To lock a slide-in power supply in its bay, this spring sits inside the case's 1 mm side wall and must reach 2 to 3 mm beyond the wall's outer face, behind a slot edge 5 mm back from the case's front. Measured from that front and outer face, its two 4 mm rivets are 46 and 55 mm back at mid-height, the wall has openings 3.5 to 16.5 mm back and 7.6 mm above and below mid-height, and the front panel stops the spring's inner face at 7.8 mm depth. A thumb cap sits 9.5 to 28.5 mm in front of the case, about 7 mm inside the outer face. The thumb may need 20 N at most, and the lock must hold a 150 N pull. 200,000 a year.

A single leaf does the work of lever, pivot and spring. I stamp it soft from 0.8 mm stainless 420, then harden it to 46 HRC. The arm is 16 mm wide; at the stop it is bent 5 mm from its free position and needs about 13 N at the cap, with 680 MPa beside the first rivet hole.

Two flanges bent from its edges form the teeth. Free, they stand out 3.4 mm; a heel behind each ramp rests on the wall with 0.3 mm of preload and brings them to 2.9 mm. The front face is square, so that it holds, and the ramp behind lets the bay push the teeth in. A 150 N pull acts about 4.5 mm off the arm's middle and gives some 630 MPa where the arm is 10.4 mm wide, at the teeth's reliefs.

In front of the case the leaf is cranked 4.6 mm inward and narrows to an 8 mm tongue, with small barbs that bite into the cap and a pressed rib that fills its pocket.

The model, in FreeCAD:

```python
"""Latch leaf. Unloaded, about the height of its middle; x runs back from the case's front, and the wall's outer face lies at y = W. The wall presses the teeth's heels in: fitted, the teeth stand out 2.9 and the cap lies 1 further in."""

import FreeCAD as App
import Part
from FreeCAD import Vector
from math import copysign, radians, tan

W = 86
T = 1                                         # sheet
EYELET_HOLE = 4.2
LEAF_T = 0.8
LEAF_R = 1.2
LEAF_H = 16
JOGGLE = 1
JOGGLE_ANGLE = 20
LEAF_ROOT, LEAF_END, LEAF_RIVETS = 38, 60, (46, 55)
ARM_Y = W - T - JOGGLE - LEAF_T / 2
CRANK_X, TONGUE_Y, TONGUE_H, TONGUE_END, RIB = -7, 79, 8, -25, (9, 1.2, 1.2)
BARB_X, BARB_LONG, BARB = (-21, -15), 2, 0.15               # bite into the cap
TOOTH_X, TOOTH_RAMP, TOOTH_HEEL, TOOTH_OUT, PRELOAD = 5, 16, 19, 3.4, 0.3
CAP_X1 = -9.5
RIB_X = (TONGUE_END + CAP_X1) / 2


def block(x0, x1, y0, y1, z0, z1):
    return Part.makeBox(x1 - x0, y1 - y0, z1 - z0, Vector(x0, y0, z0))


def prism(points, along):
    return Part.Face(Part.makePolygon(points + points[:1])).extrude(along)


def strip(points, along, t, r):
    """Sheet of thickness t, bent along the middle line 'points' with inside radius r."""
    lefts = [along.cross(b - a).normalize() for a, b in zip(points, points[1:])]
    mitres = [(a + b) * (t / 2 / (1 + a.dot(b))) for a, b in zip([lefts[0], *lefts], [*lefts, lefts[-1]])]
    right = [p - m for p, m in zip(points, mitres)]
    left = [p + m for p, m in zip(points, mitres)]
    bent = prism(right + left[::-1], along)
    for k in range(1, len(points) - 1):
        inward = mitres[k] * copysign(1, lefts[k - 1].cross(lefts[k]).dot(along))
        for corner, radius in ((points[k] + inward, r), (points[k] - inward, r + t)):
            middle = corner + along * 0.5
            edge = min(bent.Edges, key=lambda e: e.CenterOfMass.distanceToPoint(middle))
            bent = bent.makeFillet(radius, [edge])
    return bent


t, foot_y, edge = LEAF_T, W - T - LEAF_T / 2, (LEAF_H - LEAF_T) / 2
leaf = strip(
    [Vector(x, y, -LEAF_H / 2) for x, y in (
        (LEAF_END, foot_y), (LEAF_ROOT + JOGGLE / tan(radians(JOGGLE_ANGLE)), foot_y), (LEAF_ROOT, ARM_Y),
        (CRANK_X, ARM_Y), (CRANK_X, TONGUE_Y), (TONGUE_END, TONGUE_Y))],
    Vector(0, 0, LEAF_H), t, LEAF_R,
)
for s in (-1, 1):
    leaf = leaf.cut(block(TONGUE_END, CAP_X1, 0, W, *sorted((s * TONGUE_H / 2, s * LEAF_H))))
    leaf = leaf.cut(block(TOOTH_X - 1.2, TOOTH_HEEL + 1.2, 0, W, *sorted((s * (LEAF_H / 2 - LEAF_R - 2 * t), s * LEAF_H))))
    leaf = leaf.fuse(strip(
        [Vector(TOOTH_X, ARM_Y, 0), Vector(TOOTH_X, ARM_Y, s * edge), Vector(TOOTH_X, W + TOOTH_OUT, s * edge)],
        Vector(TOOTH_HEEL - TOOTH_X, 0, 0), t, LEAF_R,
    ))
leaf = leaf.removeSplitter()

# barbs
half = TONGUE_H / 2
for x in BARB_X:
    leaf = leaf.fuse(prism(
        [Vector(x + dx, TONGUE_Y - t / 2, z) for dx, z in (
            (-BARB_LONG, -half), (0, -half - BARB), (0, half + BARB), (-BARB_LONG, half))],
        Vector(0, t, 0),
    ))

# lead-in ramp and heel
leaf = leaf.cut(prism(
    [Vector(x, y, -LEAF_H) for x, y in (
        (TOOTH_X + 2, W + TOOTH_OUT), (TOOTH_RAMP, W - T + PRELOAD), (TOOTH_HEEL, W - T + PRELOAD), (TOOTH_HEEL, W + TOOTH_OUT))],
    Vector(0, 0, 2 * LEAF_H),
))

for x in LEAF_RIVETS:
    leaf = leaf.cut(Part.makeCylinder(EYELET_HOLE / 2, t, Vector(x, W - T, 0), Vector(0, -1, 0)))

# rib that fills the cap's pocket
rib_long, rib_high = RIB[0] + 2 * RIB[2], RIB[1] + 2 * RIB[2]
rib = block(RIB_X - rib_long / 2, RIB_X + rib_long / 2, TONGUE_Y - t / 2, TONGUE_Y + RIB[2], -rib_high / 2, rib_high / 2)
rib = rib.makeFillet(0.5 + RIB[2], [e for e in rib.Edges if e.BoundBox.YLength > RIB[2]])
rib = rib.makeChamfer(RIB[2], [e for e in rib.Edges if e.CenterOfMass.y > TONGUE_Y + RIB[2] - 0.01])
leaf = leaf.fuse(rib.translated(Vector(0, t / 2, 0))).cut(rib.translated(Vector(0, -t / 2, 0)))

result = leaf.removeSplitter()
Part.show(result)
```
